This piece carries one motor of a quadcopter. From the frame's centre, x sideways and y rearward, the motor axis is at 115.7, 95.4. The motor is 33 mm across, takes M3 screws from below on a 16 x 19 mm cross, and needs 7 mm clear for its shaft end.

M3 screws at 21, 10 and 15.25, 25 clamp the root up against a flat deck, whose edge runs 3.8 mm outboard of them. Mirror-image arms fill the other three quadrants. Board screws with 5.7 mm heads rise from below at 15.25, 15.25 or at 10, 10; the arm must come off with them slackened but still in place. The deck also holds an M3 nut at the frame's centre, to be kept open from below. A foot 10 mm wide sticks under the shank.

Thrust is 20 N upward, and the arm may bend 2 mm. It will crash outdoors. 12,000 a year; we don't cut fibre laminates.

Bending decides the section. A shank 12 to 14 mm wide in 4.5 mm sheet bends 20 x 120³ / (3 x 72,000 x 99) = 1.6 mm. Stress at its inner end is 46 MPa. I choose 7075-T6 for crashes, since its yield is about 500 MPa.

The arm is flat and the same from both sides, so one routed outline serves all four corners, two turned over. The root fills its quadrant to a square corner, 0.1 mm short of each axis, so neighbours butt in a crash and relieve the screws.

A 10.2 mm window clears a board screw's head, and a 3.4 mm notch running out of it clears the shank. The arm slides out until the head is in the window, then drops.

At the motor, lobes reach 17.5 mm from the axis, 1 mm beyond the can. Four radial slots take screws 16 to 20 mm apart, around an 8.2 mm hole.

CAD program (build123d, mm):

```python
"""Arm. One outline for all four corners: two arms are fitted turned over.

The origin is on the motor's axis and X runs out along the shank; the root's points are given from the frame's centre.
"""

import math
from build123d import *

ARM_T = 4.5
M3_CLEAR = 3.2
STANDOFF_X = 15.25
MIDDLE_Y = 25
STACK_PITCH = 30.5  # the standard 30.5 x 30.5 M3 flight controller pattern
MINI_PITCH = 20  # the standard 20 x 20 pattern of smaller boards
WHEELBASE = 300
MOTOR_ANGLE = 39.5  # of the diagonal, from the cross axis
SHANK_ANGLE = 41.3
GUARD_D = 35
TIP_LOBE_ANGLE = 22
SIDE_LOBE_FROM, SIDE_LOBE_TO = 43, 83
GUARD_NOTCH_R, GUARD_NOTCH_ANGLE = 12.8, 32
GUARD_SHOULDER = (0.5, 13.8)
GUARD_CHEEK = (-9, 12.4)
NECK = (-17.5, 6)
LOBE_R, NOTCH_R, CHEEK_R, NECK_R = 1.5, 2, 8, 5
SHAFT_HOLE_D = 8.2
MOTOR_PITCH_MIN, MOTOR_PITCH_MAX = 16, 20  # takes the standard 16 x 19 M3 motor cross
ARM_NUT = (21, 10)
ROOT_PLAY = 0.2  # between neighbouring roots, which butt in a crash
ROOT_SEAM_X, ROOT_SEAM_Y = 17.3, 15.6
ROOT_EAR, ROOT_EAR_R = (14.8, 30.2), 4
ROOT_VALLEY, ROOT_VALLEY_R = (21, 27.2), 4
ROOT_FLARE, ROOT_FLARE_R = (29.8, 29.6), 6
ROOT_CORNER_R = 1
ROOT_WINDOW, ROOT_WINDOW_AT = 10.2, 8.7
ROOT_NOTCH_W, ROOT_NOTCH_BLEND_R = 3.4, 1.5
WINDOW_R = 1.6


def polar(radius, angle):
    return radius * math.cos(math.radians(angle)), radius * math.sin(math.radians(angle))


def round_corners(sketch, corners):
    """Rounds the sketch's corner at each (x, y) by its radius."""
    for x, y, radius in corners:
        if radius:
            fillet(sketch.vertices().sort_by_distance((x, y, 0))[0], radius)


MOTOR_X, MOTOR_Y = polar(WHEELBASE / 2, MOTOR_ANGLE)
ARM_SEAT = Location((MOTOR_X, MOTOR_Y, 0), SHANK_ANGLE)
ROOT_PLANE = Plane(ARM_SEAT.inverse())

rim = GUARD_D / 2
side_lobe_back, side_lobe_front = polar(rim, SIDE_LOBE_TO), polar(rim, SIDE_LOBE_FROM)
notch, tip_lobe = polar(GUARD_NOTCH_R, GUARD_NOTCH_ANGLE), polar(rim, TIP_LOBE_ANGLE)
guard = [(*NECK, NECK_R), (*GUARD_CHEEK, CHEEK_R), (*GUARD_SHOULDER, NOTCH_R), (*side_lobe_back, LOBE_R),
         (*side_lobe_front, LOBE_R), (*notch, NOTCH_R), (*tip_lobe, LOBE_R)]
seam = ROOT_PLAY / 2
root = [(*ROOT_FLARE, ROOT_FLARE_R), (*ROOT_VALLEY, ROOT_VALLEY_R), (*ROOT_EAR, ROOT_EAR_R),
        (seam, ROOT_SEAM_Y, ROOT_CORNER_R), (seam, seam, 0), (ROOT_SEAM_X, seam, ROOT_CORNER_R)]
root = [(*tuple(ROOT_PLANE.from_local_coords((x, y)))[:2], r) for x, y, r in root]
with BuildPart() as arm:
    with BuildSketch() as blank:
        with BuildLine():
            Polyline(NECK, GUARD_CHEEK, GUARD_SHOULDER, side_lobe_back)
            RadiusArc(side_lobe_back, side_lobe_front, rim)
            Polyline(side_lobe_front, notch, tip_lobe)
            mirror(about=Plane.XZ)
            CenterArc((0, 0), rim, -TIP_LOBE_ANGLE, 2 * TIP_LOBE_ANGLE)
            Polyline(NECK, *[(x, y) for x, y, _ in root], (NECK[0], -NECK[1]))
        make_face()
        round_corners(blank, guard + [(x, -y, r) for x, y, r in guard] + root)
    extrude(amount=ARM_T)
    # Motor seat
    with BuildSketch():
        Circle(SHAFT_HOLE_D / 2)
        with PolarLocations((MOTOR_PITCH_MIN + MOTOR_PITCH_MAX) / 4, 4, start_angle=45):
            SlotCenterToCenter((MOTOR_PITCH_MAX - MOTOR_PITCH_MIN) / 2, M3_CLEAR)
    extrude(amount=ARM_T, mode=Mode.SUBTRACT)
    # The window clears a board screw's head and its notch the shank, so with that screw slackened the arm draws off
    with BuildSketch(ROOT_PLANE) as window:
        with Locations((ROOT_WINDOW_AT, ROOT_WINDOW_AT)):
            RectangleRounded(ROOT_WINDOW, ROOT_WINDOW, WINDOW_R)
        with Locations(((STACK_PITCH + MINI_PITCH) / 4,) * 2):
            SlotCenterToCenter((STACK_PITCH - MINI_PITCH) / math.sqrt(2), ROOT_NOTCH_W, rotation=45)
        wall = ROOT_WINDOW_AT + ROOT_WINDOW / 2
        mouth = wall - ROOT_NOTCH_W / math.sqrt(2)
        round_corners(window, [(wall, mouth, ROOT_NOTCH_BLEND_R), (mouth, wall, ROOT_NOTCH_BLEND_R)])
    extrude(amount=ARM_T, mode=Mode.SUBTRACT)
    # Two clamp screws, and a quarter of the hole under the centre nut
    with Locations(ROOT_PLANE.offset(ARM_T)):
        with Locations(ARM_NUT, (STANDOFF_X, MIDDLE_Y), (0, 0)):
            Hole(M3_CLEAR / 2)

result = arm.part
```
